Inside a robot's wrist joint, one plate separates the greased gear from the motor and carries the motor shaft's front bearing. Datum: the housing's gear shoulder, z positive toward the motor.

- Housing: pocket Ø56.4 from z 0 to 2, then a bore of Ø50 JS7, in line with the gear.
- Gear: its brim lies on z 0. Its thin cup, Ø34.5 inside, reaches forward round the plate's middle; the rotating cam ends at z −13.
- Bearing: 17 × 26 × 5, front face at z −4. It takes 50 N of thrust either way.
- Shaft seal: 17 × 25 × 4, from z −10 to −6.
- Stator: iron Ø50, to be stopped at z 9.5; winding Ø47, from z 5.

The shaft must run true to the gear. Yearly need: 3,000.

Everything here is round and must share one axis, so the plate is turned from 6061.

To save length, bearing and seal move forward into the gear's cup. They sit in a Ø32 boss, which clears the cup by 1.25 mm all round and ends 3 mm short of the cam.

The spigot is Ø50.03 js6, pressed 0.03 mm tight into the housing's bore, so no play adds to the shaft's run-out. The bearing's seat is Ø25.99, also tight. Thrust comes from both sides, so the outer ring lies between a shoulder, left by the Ø22 throat, and a snap ring in a Ø26.8 groove.

The Ø56 flange fills the housing's pocket but stays 0.1 mm below the gear's brim, so the gear seats on the housing and not on the plate. Toward the motor the spigot runs on as a 1.2 mm rim that stops the stator's iron and passes outside its winding.

The part in CadQuery (millimetres):

```python
"""Small front plate."""

import math
import cadquery as cq

BEARING_GRIP = 0.01
PLATE_GRIP = 0.03
LEAD_IN = 0.4
FRONT_FLANGE_T = 2
BRIM_GAP = 0.1
THROAT_T = 2
SNAP_PLAY = 0.05


class JointSize:
    """Places along the barrel that follow from a module's sizes."""

    def __init__(self):
        self.shoulder = self.gear_l - self.front
        self.plate_stop = self.shoulder + FRONT_FLANGE_T
        self.front_bearing_z = self.shoulder - self.bearing_reach
        self.seal_z = self.front_bearing_z - THROAT_T - self.seal_w
        self.stack_z = self.plate_stop + self.bearing_w + 2.5
        self.winding_d = self.stator_d - 3


class Small(JointSize):
    """J4 to J6."""
    front = 48
    gear_l = 23.5
    stator_d = 50
    bearing_d, bearing_w = 26, 5  # clearance C3
    bearing_reach, bore_groove, bore_snap_t = 4, 26.8, 1.2
    seal_d, seal_w = 25, 4
    front_plate_d = 56


SMALL = Small()


def chamfered(points):
    """An outline of (r, z) corners; a third number breaks that corner."""
    out = []
    for k, corner in enumerate(points):
        if len(corner) == 2:
            out.append(corner)
            continue
        r, z, size = corner
        for other in (points[k - 1], points[(k + 1) % len(points)]):
            share = size / math.dist((r, z), other[:2])
            out.append((r + (other[0] - r) * share, z + (other[1] - z) * share))
    return out


def half_section(points):
    """The sketch of a turned shape, to revolve about z."""
    return cq.Workplane("XZ").polyline(chamfered(points)).close()


def ring_section(bore, outside, z0, z1):
    return half_section([(bore / 2, z0), (outside / 2, z0), (outside / 2, z1), (bore / 2, z1)])


def front_plate_outline(s):
    """z = 0 is the housing's shoulder; the plate stays just clear of the gear's brim."""
    seal, seat, throat, boss = s.seal_d / 2, (s.bearing_d - BEARING_GRIP) / 2, s.bearing_d / 2 - 2, s.bearing_d / 2 + 3
    spigot, rim, nose, floor = (s.stator_d + PLATE_GRIP) / 2, s.winding_d / 2 + 0.3, s.seal_z - s.shoulder, -s.bearing_reach
    stop, disc = s.stack_z - s.shoulder, FRONT_FLANGE_T + 1.5
    return [(throat, floor - THROAT_T), (seal, floor - THROAT_T), (seal, nose, LEAD_IN), (boss, nose, LEAD_IN), (boss, BRIM_GAP), (s.front_plate_d / 2, BRIM_GAP),
            (s.front_plate_d / 2, FRONT_FLANGE_T), (spigot, FRONT_FLANGE_T), (spigot, stop, 0.3), (rim, stop), (rim, disc),
            (seat, disc, LEAD_IN), (seat, floor), (throat, floor)]


def bore_snap_groove(s):
    """Behind the front bearing's outer ring."""
    face = s.bearing_w - s.bearing_reach
    return face, face + s.bore_snap_t + SNAP_PLAY


s = SMALL

plate = half_section(front_plate_outline(s)).revolve(360, (0, 0, 0), (0, 1, 0))
groove = ring_section(s.bearing_d - 2, s.bore_groove, *bore_snap_groove(s)).revolve(360, (0, 0, 0), (0, 1, 0))

result = plate.cut(groove)
```
